- Shows the rating of a current transformer on an outdoor circuit breaker, such as its ratio of 600/5 A.
- It sits on the side of a cast epoxy cylinder, 152 mm in diameter and 72 mm wide. The cylinder's edges are rounded with 5 mm, so 62 mm of straight surface remains between them.
- The winding lies 10 mm under the surface, so nothing may be drilled or screwed into the resin.
- It carries no load, but must stay on and stay legible through sun, frost and driving rain.
- Two go on each breaker, and 1,000 breakers are built a year.

With no holes allowed in the resin, the label has to be glued, and so it must lie close to the curve all over. It is cut from 0.5 mm aluminium and rolled to the cylinder's 76 mm radius. Left flat, a plate 30 mm high would stand 30² / (8 x 76) = 1.5 mm off the surface at its edges, where water could get behind it.

It measures 58 mm along the cylinder and 30 mm round it. The length leaves 2 mm to the rounded edge at each end, so that the whole back is supported.

Thin aluminium rolls easily and does not rust. White paint gives the text a light ground. There are no rivet holes, and the outline is a plain rectangle.

CAD program (OpenSCAD, mm):

```openscad
// Rating label.

$fn = 720;

CT_D = 152;
CT_LABEL = [58, 30];

long = CT_LABEL[0];
high = CT_LABEL[1];
thick = 0.5;

module foil() {
    rotate_extrude(angle = 2 * high / CT_D * 180 / PI)
        translate([CT_D / 2, 0])
            square([thick, long]);
}

foil();
```
